A wafer blade has to be gripped and its pitch trimmed with a hex key. All distances run forward from the line of the wrist pivots, on the blade's centreline.

The mount is a tongue 5 mm thick ending at 79 mm. Its front strip hinges on a thin web at 59.5. The blade's tang, 2 mm thick, lies on that strip. Four M3 × 12 countersunk screws come through tongue and tang in a row at 74.5, at 30 mm pitch. A fifth comes through the tongue at 51.5, and an M4 set screw pushes out of it at 44.5. Behind, a bar's face stands at 43, with a recess 46 mm wide that narrows at 30° to a floor at 36.5.

This is the mount as it is assembled; in service it is the other way up, with the blade under the tongue. The wafer, up to 1 kg, then sits at 350 mm and presses the rear of your part toward the set screw. The blade must pitch 8 mrad each way. High vacuum, 120 °C, 400 a year.

One plate can be both nut and lever. Its front part squeezes the tang against the hinged strip. Its rear narrows to an apex that reaches over the set screw, so pushing the apex tilts strip and blade together, and the fifth screw then pulls it down and locks it.

The lever is short: 10 N at 290 mm from the web puts up to 2.9 N m / 15 mm = 190 N on the set screw. A plate of 6061-T6, 6.5 mm thick, carries that easily.

Behind the strip the underside is cut back by 1 mm, which leaves the apex room to move. The front is 108.5 mm wide to cover the row of screws. The rear edges slope at 30° to a 29 mm apex at 41 mm, inside the bar's recess. All five M3 threads go right through, so they vent. With a 2 mm tang, 5 mm of each row screw is left for the thread.

The model, in CadQuery:

```python
"""Blade clamp. Nut plate that squeezes a blade's tang against the tongue's front strip. Its apex stands clear and is the lever
that pitches the blade: the pitch screw pushes it, and the fifth screw draws it onto that screw's tip."""

from math import radians, tan
import cadquery as cq

EDGE = 0.3
PLATE_FRONT = -79
FLEX_Y = -59.5
FLEX_W = 2.5
BAR_L = 133
RELIEF_R = 4
TANG_ANGLE = 30
CLAMP_RELIEF = 1
CLAMP_W, CLAMP_T, CLAMP_APEX_W, CLAMP_APEX_Y = 108.5, 6.5, 29, -41
CLAMP_PITCH, CLAMP_ROW_Y, CLAMP_FIFTH_Y = 30, -74.5, -51.5
CLAMP_SCREWS = [((k - 1.5) * CLAMP_PITCH, CLAMP_ROW_Y) for k in range(4)] + [(0, CLAMP_FIFTH_Y)]


def symmetric(side):
    """The outline whose right half has these corners."""
    return side + [(-x, y) for x, y in reversed(side)]


def clamp_outline():
    shoulder = CLAMP_APEX_Y - (CLAMP_W - CLAMP_APEX_W) / 2 * tan(radians(TANG_ANGLE))
    return symmetric([(CLAMP_W / 2, PLATE_FRONT), (CLAMP_W / 2, shoulder), (CLAMP_APEX_W / 2, CLAMP_APEX_Y)])


relief = (
    cq.Workplane("XY")
    .box(BAR_L, BAR_L, CLAMP_RELIEF, centered=(True, False, False))
    .translate((0, FLEX_Y - FLEX_W / 2, 0))
)

clamp = (
    cq.Workplane("XY")
    .polyline(clamp_outline()).close()
    .extrude(CLAMP_T)
    .edges("|Z and (not <Y)").fillet(RELIEF_R)
    .cut(relief)
    .faces(">Z").workplane(origin=(0, 0, 0))
    .pushPoints(CLAMP_SCREWS)
    .hole(3)
    .faces(">Z").edges().chamfer(EDGE)
)

result = clamp
```
